A motor driver sits in a machined aluminium case on an outdoor robot, and we need the seal between case and lid. The case has a pocket 160 x 96 mm with 16 mm corner radii. Round its mouth runs a rebate, 165 x 101 mm with 18.5 mm corners and 2 mm deep, which leaves a ledge 2.5 mm wide. Datum: the case's rim, with the ledge 2 mm below it.

The flat lid comes down metal to metal on the rim, pulled by four screws outside the rebate. The tallest sockets in the pocket stop 1.5 mm below the ledge. The seal must keep out rain and spray, and stay with the lid when the case is opened. We need 600 a year.

The lid stops on the rim, so the seal's squeeze depends only on thickness against the 2 mm rebate. I choose 3 mm closed-cell foam, which is pressed down by a third and takes up small errors without holding the lid off.

It is die-cut from self-adhesive sheet and stuck to the lid. A frame would be only 2.3 mm wide and would stretch and twist as it is laid. So I leave the middle in: the gasket is one plain rectangle, 164.6 x 100.6 mm with 18.3 mm corners, that covers the whole pocket. The pocket has room for it.

The outline is 0.2 mm smaller than the rebate all round, so the foam drops in without catching on the rim, and still covers 2.3 mm of the ledge.

The model, in CadQuery:

```python
"""Lid gasket, not yet squeezed. z = 0 is its underside, which meets the ledge, not the case's rim; its top sticks to the lid."""

import cadquery as cq

DRIVER = (168, 104, 34)
DRIVER_WALL = 4
POCKET_CORNER = 16
LID_GASKET_T = 3
REBATE_W = 2.5
GASKET_PLAY = 0.2


def pocket(more=0):
    """Length, width and corner of the case's inside, or of what is larger all round."""
    return DRIVER[0] + 2 * (more - DRIVER_WALL), DRIVER[1] + 2 * (more - DRIVER_WALL), POCKET_CORNER + more


length, width, corner = pocket(REBATE_W - GASKET_PLAY)

result = (
    cq.Workplane("XY")
    .rect(length, width)
    .extrude(LID_GASKET_T)
    .edges("|Z")
    .fillet(corner)
)
```
